- Bearing and spacer for a leg that turns beside another in a folding rack.
- Turning leg: 20 mm thick tube with 1.2 mm walls and a 12.5 mm reamed hole through both. The bush enters from the side facing the other leg and must turn with its tube.
- Fixed pin: 10 mm brass sleeve.
- The other leg carries a steel nut with a 13 mm flange standing 1.5 mm proud. The polished legs must stay 3 mm apart.
- A wave washer presses on the bush's far end with about 130 N and mustn't touch the leg.
- At assembly the leg is slid sideways into place over the nut's flange, with no room to spare.
- Load: 205 N across the pin in use, 310 N in the rack's load test.
- 10,000 a year, no lubrication.

One piece can be bearing, spacer and thrust face if it slides dry on metal, so I mould it in acetal.

The flange is 1.5 mm thick, which with the nut makes up the 3 mm between the legs. It is 20 mm across, and its outer 3 mm slopes back by 0.8 mm to climb over the nut when the leg is slid in. The whole bush is 22 mm long, so its far end stands 0.5 mm proud and the washer clears the leg.

Only the first 1.2 mm behind the flange is a press seat, 12.7 mm in the 12.5 mm hole. Beyond it the outside tapers by 0.6° for draft. Even if one wall takes all 310 N, the pressure is about 21 MPa, well below acetal's yield.

The bore is formed by two pins that meet halfway. It is 10.2 mm there and opens towards both ends, which gives draft and offsets the squeeze under the seat.

CAD program (CadQuery, mm):

```python
"""Pivot bush. Pressed through the inner leg from outboard. Its flange runs on the rivet nut, and its far end under the wave washer."""

from math import radians, tan
import cadquery as cq

WALL = 1.2
SEAT_D = 12.7
SEAT_L = WALL
BUSH_L, BUSH_BORE, BUSH_DRAFT = 22, 10.2, 0.6  # the bore opens to both ends; the press fit closes it again under the seat
FLANGE_D, FLANGE_T = 20, 1.5  # keeps the polished legs apart
RAMP_W, RAMP_H = 3, 0.8  # leads the flange over the nut in nesting; the legs spring by the welded frames' error
BUSH_MOUTH_D = BUSH_BORE + BUSH_L * tan(radians(BUSH_DRAFT))

taper_l = BUSH_L - FLANGE_T - SEAT_L
bush = (
    cq.Workplane("XZ")
    .polyline([
        (BUSH_MOUTH_D / 2, -RAMP_H),
        (FLANGE_D / 2 - RAMP_W, -RAMP_H),
        (FLANGE_D / 2, 0),
        (FLANGE_D / 2, FLANGE_T - RAMP_H),
        (SEAT_D / 2, FLANGE_T - RAMP_H),
        (SEAT_D / 2, FLANGE_T - RAMP_H + SEAT_L),
        (SEAT_D / 2 - taper_l * tan(radians(BUSH_DRAFT)), BUSH_L - RAMP_H),
        (BUSH_MOUTH_D / 2, BUSH_L - RAMP_H),
        (BUSH_BORE / 2, BUSH_L / 2 - RAMP_H),
    ])
    .close()
    .revolve(360, (0, 0, 0), (0, 1, 0))
)

result = bush
```
